This gear turns a servo's horn and its potentiometer. Heights are from the inside of the case roof, up positive.

- Drive: glass-filled pinion 5.6 mm away on the −x side, 8 teeth, module 0.35, 25°, shift +0.2, tip radius 1.80, from −4.8 to −1.15; ratio 3:1, play 0.02. On that side a boss hangs down to −0.95.
- Below: another gear ends at −4.65.
- Potentiometer shaft: 1.4 mm, top at −0.5, with a flat 0.4 from the axis over its last 2.0. No play allowed here.
- Roof bore: 4.9 mm, from 0 to 1.5.
- Stop ribs: under the roof down to −0.95, from radius 2.95, starting at ±126° from +x; tower radius 4.75. Travel ±95°.
- Horn: 20-tooth spline, 4.8 over tips, 4.35 at roots, from 1.8 to 4.2, with a 2 × 5 mm tapping screw.

Stall 0.2 N m, 100 rpm, greased. 200,000 a year.

At 0.2 N m the teeth carry 200 / 4.2 = 48 N, an estimated 89 MPa at the roots. Acetal bears about 65, so the gear is PBT with 30% glass, moulded in one piece from wheel to spline.

The wheel has 24 teeth on a 3.5 mm face. A 4.82 mm journal runs in the roof with 0.08 mm of play, and a 5.6 mm shoulder stops 0.1 mm short of it. The lug spans 62°, so its edges meet the ribs at 95° of travel. It fills tooth gaps on +x that never reach the pinion.

The shaft's bore is 1.45 mm. Three crush ribs bite 0.03 mm into the fit; they take up the play without splitting the stiff hub. A ramp leads the flat in. Above, a 1.7 mm pilot takes the horn screw.

A pocket 2.3 mm deep thins the wheel's middle, and a 0.3 mm step round it keeps the gate stubs off the gear below.

The model, in CadQuery:

```python
"""Output gear. Last wheel with stop lug, journal and spline. The lug, the bore's flat and a tooth of the spline lie on +x. Its origin lies in its underside."""

import math
import cadquery as cq

tower_top = 25.2
roof_thickness = 0.8
inside_radius = 0.25
step_room = 0.1
lead_in, lead_in_flare = 0.3, 0.15  # depth of a bore's lead-in, and how much wider it is a side
tower_roof = tower_top - roof_thickness
centres = 5.6
module, pressure_angle, pinion, wheel = 0.35, 25, 8, 24
pinion_shift, pinion_addendum, wheel_addendum = 0.2, 0.95, 0.95
play, clearance, heading, stage_phase = 0.02, 0.07, 0, 0.5
output_z, output_face = 19.8, 3.5
journal_play = 0.08
dimple_depth = 0.3
spline_top, spline_teeth, spline_diameter, spline_root = 28.6, 20, 4.8, 4.35
horn_screw_pilot, pilot_countersink = 1.7, 2.3
tower_bore, shoulder_diameter, output_float = 4.9, 5.6, 0.1
journal_diameter = tower_bore - journal_play
pocket_inner, pocket_outer, pocket_depth, gate_well = 3.0, 5.0, 2.3, 6.7
key_bore, key_top, crush_radius, crush_depth, crush_ribs = 1.45, 24.0, 0.2, 0.03, 3
lug_angle = 62
lug_radius = 4.55
horn_z = 26.2
pot_shaft, pot_shaft_top, pot_flat, pot_flat_length = 1.4, 23.9, 0.4, 2.0
pot_flat_z = pot_shaft_top - pot_flat_length


def ring_pocket(inner, outer, depth):
    pocket = cq.Workplane("XY").circle(outer / 2).circle(inner / 2).extrude(depth)
    return pocket.faces(">Z").edges().fillet(inside_radius)


def sector(inner, outer, start, angle):
    first, middle, last = (math.radians(start + angle * part) for part in (0, 0.5, 1))
    return (
        cq.Workplane("XY")
        .moveTo(*polar(inner, first))
        .lineTo(*polar(outer, first))
        .threePointArc(polar(outer, middle), polar(outer, last))
        .lineTo(*polar(inner, last))
        .threePointArc(polar(inner, middle), polar(inner, first))
        .close()
    )


def polar(radius, radians):
    return radius * math.cos(radians), radius * math.sin(radians)


def involute(angle):
    return math.tan(angle) - angle


def wheel_shift():
    """The wheel's profile shift that brings a stage to its centres."""
    alpha, teeth = math.radians(pressure_angle), pinion + wheel
    working = math.acos(module * teeth / 2 * math.cos(alpha) / (centres - play))
    return (involute(working) - involute(alpha)) * teeth / (2 * math.tan(alpha)) - pinion_shift


def tip_radii():
    return (module * (pinion / 2 + pinion_shift + pinion_addendum),
            module * (wheel / 2 + wheel_shift() + wheel_addendum))


def gear_outline(teeth, shift, tip, mate_tip, phase):
    """Involute teeth whose flanks run tangentially into a full-round root; phase is in pitches, from a tooth on +x."""
    alpha, pitch = math.radians(pressure_angle), 2 * math.pi / teeth
    base = module * teeth / 2 * math.cos(alpha)
    root = centres - mate_tip - clearance

    def half(radius):
        return (math.pi / 2 + 2 * shift * math.tan(alpha)) / teeth + involute(alpha) - involute(math.acos(min(base / radius, 1)))

    # The root's round touches the root circle, and both flanks at their foot
    centre = root
    for _ in range(50):
        rounding = base * (pitch / 2 - half(centre))
        centre = (centre + root + rounding) / 2
    foot = math.hypot(base, math.sqrt(max(centre**2 - base**2, 0)) - rounding)

    flank = [foot + (tip - foot) * (k / 5) ** 1.5 for k in range(6)]
    outline = cq.Workplane("XY")
    for tooth in range(teeth):
        mid = (tooth + phase) * pitch
        outline = (
            outline.spline([polar(r, mid - half(r)) for r in flank])
            .threePointArc(polar(tip, mid), polar(tip, mid + half(tip)))
            .spline([polar(r, mid + half(r)) for r in reversed(flank)])
            .threePointArc(polar(root, mid + pitch / 2), polar(foot, mid + pitch - half(foot)))
        )
    return outline.close()


def wheel_outline():
    return gear_outline(wheel, wheel_shift(), *reversed(tip_radii()), wheel * (heading + 180) / 360 + 0.5 - stage_phase)


def spline_outline(z):
    pitch, tip, root = 2 * math.pi / spline_teeth, spline_diameter / 2, spline_root / 2
    tooth = [(root, -0.42), (tip, -0.14), (tip, 0.14), (root, 0.42)]
    points = [polar(r, (k + part) * pitch) for k in range(spline_teeth) for r, part in tooth]
    return cq.Workplane("XY", origin=(0, 0, z)).polyline(points).close()


shoulder, journal, top, key = (z - output_z for z in (tower_roof - output_float, horn_z, spline_top, key_top))
gear = (
    wheel_outline().extrude(output_face)
    .union(cq.Workplane("XY").circle(shoulder_diameter / 2).extrude(shoulder))
    .union(cq.Workplane("XY").circle(journal_diameter / 2).extrude(journal))
    .union(spline_outline(journal).extrude(top - journal))
)

# Stop lug, which fills four tooth gaps that never come into mesh
gear = gear.union(sector(pocket_inner / 2, lug_radius, -lug_angle / 2, lug_angle).extrude(shoulder))

# Lead-in on the spline's teeth
gear = gear.cut(
    cq.Workplane("XZ")
    .polyline([(tower_bore / 2 - lead_in, top), (tower_bore / 2, top), (tower_bore / 2, top - lead_in)])
    .close()
    .revolve(360, (0, 0, 0), (0, 1, 0))
)

# Pocket between hub and rim, and round it a step in which the gates are sunk
gear = gear.cut(ring_pocket(pocket_inner, pocket_outer, pocket_depth))
gear = gear.cut(cq.Workplane("XY").circle(gate_well / 2).circle(pocket_outer / 2).extrude(dimple_depth))

# Bore for the potentiometer's shaft; crush ribs centre it and press its flat home, so that the feedback has no play
ribs = (
    cq.Workplane("XY")
    .polarArray(pot_shaft / 2 - crush_depth + crush_radius, 0, 360, crush_ribs)
    .circle(crush_radius)
    .extrude(key)
)
gear = gear.cut(cq.Workplane("XY").circle(key_bore / 2).extrude(key).cut(ribs))
gear = gear.cut(cq.Solid.makeCone(key_bore / 2 + lead_in_flare, key_bore / 2 - lead_in_flare, lead_in))

# Flat at the top of that bore, with a ramp that leads the shaft's tip in
ramp = pot_flat_z + step_room - output_z
gear = gear.union(
    cq.Workplane("XZ")
    .polyline([(key_bore / 2, ramp), (key_bore / 2, key), (pot_flat, key), (pot_flat, ramp + lead_in)])
    .close()
    .extrude(key_bore / 2, both=True)
)

# Pilot hole for the horn screw
gear = gear.cut(cq.Workplane("XY", origin=(0, 0, key)).circle(horn_screw_pilot / 2).extrude(top - key))
gear = gear.cut(cq.Solid.makeCone(horn_screw_pilot / 2, pilot_countersink / 2, lead_in, pnt=cq.Vector(0, 0, top - lead_in)))

result = gear
```
